This is the long side member of a simulator's welded, eight-sided base frame; 200 are needed a year. Measured from its middle, it meets the corner members at ±879.2 mm on the centre line, where the frame turns 45 degrees. Five cross members, 30 wide and 50 deep, butt against its inner face at -596, -286, 47, 380 and 690, and tabs for levelling feet are welded there at ±830. A cover panel lies flat on the outer face, held by six 4.2 mm tapping screws at a pitch of 310, set out evenly about the middle and 15 above the underside. At worst one foot pushes up with 2.5 kN, half the loaded machine's weight. The frame is used indoors and coated in an oven after welding.

The worst bending is at the cross member nearest a loaded foot: 2.5 kN x (830 - 596) = 585 N m. A 50 x 30 x 2 mm tube in S235, standing on edge, sees about 150 MPa there, below its yield of 235. It is also as deep as the cross members, so the frame is flush above and below.

Sawing is enough. Both ends are mitred at 22.5 degrees, half of the frame's turn, so that equal cuts meet at each corner. The length is 1,758.3 mm on the centre line.

The six screw holes are 3.35 mm pilots through the outer wall only, and the screws cut their own thread in its 2 mm. They are drilled in a jig before welding. Until the screws go in they also let air out of the closed tube, in welding and in the oven, so it needs no separate vent.

The part in CadQuery (millimetres):

```python
"""Base side tube."""

import math
import cadquery as cq

SHEET = 1.5
TUBE_W, TUBE_H = 30, 50
TUBE_WALL, TUBE_R = 2, 3
MITRE = 22.5
TAPPING_PILOT = 3.35
ROOT2 = math.sqrt(2)
TUBE_INSET = SHEET + TUBE_W / 2  # shell and skirts lie flat on the tubes
BASE = (1200, 2000, 110)  # width, length, corner cut
BAND_SCREW_Z, BAND_SCREW_PITCH = 43, 310
SIDE_BAND_SCREWS = [(k - 2.5) * BAND_SCREW_PITCH for k in range(6)]
BASE_FRAME = (*BASE[:2], BASE[2] + 4)  # the corner tubes stand back from the shell's corners
FRAME_TOP = 78
FRAME_Z = FRAME_TOP - TUBE_H / 2

# length on the centre line
length = BASE_FRAME[1] - 2 * TUBE_INSET - 2 * (BASE_FRAME[2] - TUBE_INSET * (2 - ROOT2))

bore = (
    cq.Workplane("YZ")
    .rect(TUBE_W - 2 * TUBE_WALL, TUBE_H - 2 * TUBE_WALL)
    .extrude(length / 2 + TUBE_W, both=True)
    .edges("|X")
    .fillet(TUBE_R - TUBE_WALL)
)
tube = (
    cq.Workplane("YZ")
    .rect(TUBE_W, TUBE_H)
    .extrude(length / 2 + TUBE_W, both=True)
    .edges("|X")
    .fillet(TUBE_R)
    .cut(bore)
)

# the mitred ends, in plan: longest on the outside, at -y
slant = TUBE_W * math.tan(math.radians(MITRE))
mitres = (
    cq.Workplane("XY")
    .polyline([
        (-length / 2 - slant, -TUBE_W),
        (length / 2 + slant, -TUBE_W),
        (length / 2 - slant, TUBE_W),
        (-length / 2 + slant, TUBE_W),
    ])
    .close()
    .extrude(TUBE_H, both=True)
)
tube = tube.intersect(mitres)

# pilot holes through the outer wall
screws = (
    cq.Workplane("XZ", origin=(0, -TUBE_W / 2, 0))
    .pushPoints([(x, BAND_SCREW_Z - FRAME_Z) for x in SIDE_BAND_SCREWS])
    .circle(TAPPING_PILOT / 2)
    .extrude(-(TUBE_WALL + 1))
)

result = tube.cut(screws)
```
